This gear sits on a servomotor and drives the first stage of a heavy robot joint: a wheel of 100 teeth, module 2.5 and 20° pressure angle, whose axis lies 160 mm from the motor's. Measured from the motor's mounting face, the 32 mm shaft with its 10 × 8 key has a shoulder at 6.5 mm and ends at 58 mm, the wheel's teeth lie between 22 and 52 mm, and the gear must pass through a 120 mm opening with the motor. It turns in oil at up to 5,000 rpm with 60 N m at peak, reverses often, and is needed 36 times a year.

The centre distance sets the teeth: 2 × 160 / 2.5 − 100 = 28. The tip diameter is 75 mm, which passes the opening easily.

At 5,000 rpm the teeth run at π × 0.07 × 83 = 18 m/s. So I hob them in 16MnCr5, case-harden and then grind them. The tooth force is 60 / 0.035 = 1.7 kN, which bends the tooth roots by about 65 MPa. That is low for hardened steel, and suits a drive that keeps reversing.

The teeth run from 20.5 to 53.5 mm, so they overlap the wheel by 1.5 mm at each side and small errors in position cost no contact. A 50 mm hub, 14 mm long, fills the space back to the shaft's shoulder and fixes the gear's place. It leaves 5.7 mm of steel over the keyway. The bore has 0.04 mm of play to slide over the key, and is set with retaining compound.

The part in build123d (millimetres):

```python
"""Main pinion."""

import math
from collections import namedtuple
from build123d import *

Servo = namedtuple("Servo", "square length flange pilot pcd screw shaft reach key")
BIG_SERVO = Servo(155, 255, 14, 130, 165, 10, 32, 58, (10, 8))  # IEC flange FF165, key DIN 6885
SHOULDER = 6.5
MAIN_MODULE = 2.5
MAIN_TEETH = (28, 100)
PINION_W = 33
PINION_HUB = (50, 14)
BACKLASH = 0.06  # in modules
PLAY = 0.04
Turning = namedtuple("Turning", "outside inside")


def cos(degrees):
    return math.cos(math.radians(degrees))


def lift(z):
    return Pos(0, 0, z)


def revolved(points, place=Location()):
    face = Face(Wire.make_polygon([(r, 0, z) for r, z in points]))
    return Solid.revolve(face, 360, Axis.Z).moved(place)


def drill(holes):
    """Drilled and tapped holes, each with its drill's point."""
    tools = []
    for place, d, depth, tap, tap_depth in holes:
        mouth = [(tap / 2, 1), (tap / 2, -tap_depth), (d / 2, -tap_depth)] if tap else [(d / 2, 1)]
        tools.append(revolved([(0, 1), *mouth, (d / 2, -depth), (0, -depth - 0.3 * d)], place))
    if tools:
        add(tools, mode=Mode.SUBTRACT)


def block(xs, ys, zs, mode=Mode.ADD):
    with Locations((sum(xs) / 2, sum(ys) / 2, sum(zs) / 2)):
        Box(abs(xs[1] - xs[0]), abs(ys[1] - ys[0]), abs(zs[1] - zs[0]), mode=mode)


def turning(start, outside, inside=(), edge=0.5):
    """A turned section from steps of (diameter, z where it ends); a pair of diameters is a taper. Outer corners are chamfered."""
    def chain(steps, side):
        points, z = [], start
        for d, end in steps:
            d0, d1 = d if isinstance(d, tuple) else (d, d)
            points += [(d0 / 2, z), (d1 / 2, end)]
            z = end
        out = []
        for k, (r, z) in enumerate(points):
            other = points[k + 1] if k % 2 and k + 1 < len(points) else points[k - 1] if k and not k % 2 else (r - 9 * side, z)
            plain = points[k - 1 if k % 2 else k + 1][0] == r
            if plain and (r - other[0]) * side >= 2 * edge > 0:
                out += [(r, z - edge), (r - side * edge, z)] if k % 2 else [(r - side * edge, z), (r, z + edge)]
            elif not out or out[-1] != (r, z):
                out.append((r, z))
        return out
    return Turning(chain(outside, 1), chain(inside, -1) if inside else [(0, start), (0, outside[-1][1])])


def half_section(shape):
    return Face(Wire.make_polygon([(r, 0, z) for r, z in shape.outside + shape.inside[::-1]]))


def polar(r, radians):
    return r * math.cos(radians), r * math.sin(radians)


def gear_outline(module, teeth, z=0):
    """Involute teeth of 20 degrees with round roots; the first points along x."""
    pitch = module * teeth / 2
    base = pitch * cos(20)
    involute = lambda r: math.sqrt(r * r / base ** 2 - 1) - math.acos(base / r)
    half = lambda r: (math.pi / 2 - BACKLASH) / teeth + involute(pitch) - involute(r)
    low, tip, root = max(pitch - module, base + 0.02), pitch + module, pitch - 1.28 * module
    mid, step, edges = (low + tip) / 2, 2 * math.pi / teeth, []
    for a in (k * step for k in range(teeth)):
        edges += [Edge.make_three_point_arc(*[polar(r, a - half(r)) for r in (low, mid, tip)]),
                  Edge.make_three_point_arc(polar(tip, a - half(tip)), polar(tip, a), polar(tip, a + half(tip))),
                  Edge.make_three_point_arc(*[polar(r, a + half(r)) for r in (tip, mid, low)]),
                  Edge.make_three_point_arc(polar(low, a + half(low)), polar(root, a + step / 2), polar(low, a + step - half(low)))]
    return Face(Wire(edges)).moved(lift(z))


def cut_teeth(module, teeth, low, high):
    blank = Wire.make_circle(module * (teeth + 4) / 2).moved(lift(low))
    extrude(Face(blank, [gear_outline(module, teeth, low).outer_wire()]), amount=high - low, dir=(0, 0, 1), mode=Mode.SUBTRACT)


def keyway_top(d, key):
    return d / 2 + key[1] - math.ceil(0.55 * key[1]) + 0.3


def keyway(d, key, low, high):
    """A hub's keyway to DIN 6885, toward x."""
    block((0, keyway_top(d, key)), (-key[0] / 2, key[0] / 2), (low, high), Mode.SUBTRACT)


Gear = namedtuple("Gear", "module teeth low high blank")


def pinion(module, teeth, hub, start, low, high, shaft):
    """It slides over its key, and is set with retaining compound."""
    return Gear(module, teeth, low, high, turning(start, [(hub, low), (module * (teeth + 2), high)], [(shaft + PLAY, high)]))


MAIN_PINION = pinion(MAIN_MODULE, MAIN_TEETH[0], PINION_HUB[0], SHOULDER, SHOULDER + PINION_HUB[1], SHOULDER + PINION_HUB[1] + PINION_W, BIG_SERVO.shaft)
gear = MAIN_PINION
holes = ()
keyed = (BIG_SERVO.shaft, BIG_SERVO.key)

with BuildPart() as wheel:
    revolve(half_section(gear.blank), Axis.Z)
    cut_teeth(*gear[:4])
    if keyed:
        keyway(*keyed, gear.blank.inside[0][1], gear.high)
    drill(holes)

result = wheel.part
```
